Two of these blades make a folding propeller that turns anticlockwise, seen from above. Each swings on a 6 mm upright pin, 36.5 mm from the shaft, through a bronze bush of 12 mm outside diameter and 6 mm length. The slot for the root is 6.25 mm high, and the hub's middle rib begins 14.5 mm inboard of the pin. Neighbouring shafts are 703.5 mm apart, so tips must stay within 345 mm of the shaft. The pair lifts 49 N at 4,000 rpm in hover and 118 N at 6,200 rpm at most. It works outdoors in damp air and granule dust. 6,000 blades of this hand are needed a year.

Pull, not lift, rules the root. The blade weighs about 43 g with its centre 144 mm from the shaft, so at 6,200 rpm it pulls 2.6 kN. A root 28 mm wide and 6 mm thick keeps 96 mm² beside the bush: 27 MPa. Its 14 mm radius clears the hub's rib by 0.5 mm.

Lift alone would bend the root by about 11 N m, taking 59 N at 0.7 of the radius. I let the blade rise by 10 mm toward the tip. The pull then acts some 4 mm above the root's middle and takes back about 10 N m.

The tip is at 330 mm. The chord is widest, 47 mm, at 78 mm from the pin, and the angle falls from 20 to 6 degrees. PA6-GF30 is moulded round the bush. The mould parts along the camber line, and edges 0.9 mm thick fill reliably. Fatigue at the eye needs a test.

CAD program (build123d, mm):

```python
"""Blade CCW."""

import functools
import math
from build123d import *

DRAFT = 1
PROP_R = 330  # a 26 inch propeller
BLADE_PIVOT_X = 36.5
ROOT_R = 14  # the root bears 2.6 kN at 6200 rpm: 27 MPa across its eye
ROOT_T = 6
ROOT_BUSH_D = 12  # DIN 1850
NECK_L = 7
BLADE_ROWS = [(NECK_L, ROOT_R, -ROOT_R, ROOT_T, ROOT_T, 0, 0), (15, 13.5, -14, 5.9, 5, 0, 1), (26, 13, -15.5, 5.7, 3, 0, 8),
              (40, 13.5, -19.5, 5.4, 1.3, 0, 16), (58, 16, -26, 4.6, 0.9, 0.5, 20), (78, 18, -29, 4.3, 0.9, 1, 18),
              (110, 18, -27, 3.9, 0.9, 2, 14), (150, 17, -24, 3.4, 0.9, 3.5, 11), (195, 15, -20, 2.9, 0.9, 5, 9),
              (240, 11, -16, 2.4, 0.9, 7, 7.5), (275, 8, -12, 2, 0.9, 8.5, 6.5), (PROP_R - BLADE_PIVOT_X, 5, -10, 1.6, 0.9, 10, 6)]


def tan(degrees):
    return math.tan(math.radians(degrees))


def camber_point(row, hand, t):
    """The middle of a blade's section, t of the chord behind its leading edge."""
    x, lead, trail, _, _, rise, angle = row
    y, camber = lead - t * (lead - trail), 0.04 * (lead - trail) * min(angle / 10, 1)
    return Vector(x, hand * y, rise + y * tan(angle) + 4 * camber * t * (1 - t))


def blade_section(row, hand):
    """A cambered section with blunt edges, which have draft from the camber line."""
    stations, (lead, trail, thickness, edge) = (0, 0.04, 0.14, 0.3, 0.5, 0.75, 1), row[1:5]
    half = lambda t: Vector(0, 0, edge / 2 + (thickness - edge) * 1.3 * math.sqrt(t) * (1 - t))
    short = edge / 2 * tan(DRAFT) / (lead - trail)
    upper, lower = ([camber_point(row, hand, short + t * (1 - 2 * short)) + half(t) * side for t in stations] for side in (1, -1))
    steps, nose, tail = list(range(len(stations))), camber_point(row, hand, 0), camber_point(row, hand, 1)
    return Wire([Edge.make_spline(upper, parameters=steps), Edge.make_line(upper[-1], tail), Edge.make_line(tail, lower[-1]),
                 Edge.make_spline(lower[::-1], parameters=steps), Edge.make_line(lower[0], nose), Edge.make_line(nose, upper[0])])


def root_plan(r):
    return Wire([Edge.make_three_point_arc((0, r), (-r, 0), (0, -r)),
                 *Wire.make_polygon([(0, -r), (NECK_L, -r), (NECK_L, r), (0, r)], close=False).edges()])


@functools.cache
def blade(hand):
    """hand 1 turns anticlockwise, seen from above. The origin is the middle of the root, which is moulded round its bush."""
    with BuildPart() as part:
        add(Solid.make_loft([Pos(0, 0, z) * root_plan(ROOT_R - abs(z) * tan(DRAFT)) for z in (-ROOT_T / 2, 0, ROOT_T / 2)], ruled=True))
        add(Solid.make_loft([blade_section(row, hand) for row in BLADE_ROWS]))
        Hole(ROOT_BUSH_D / 2)
    return part.part


result = blade(1)
```
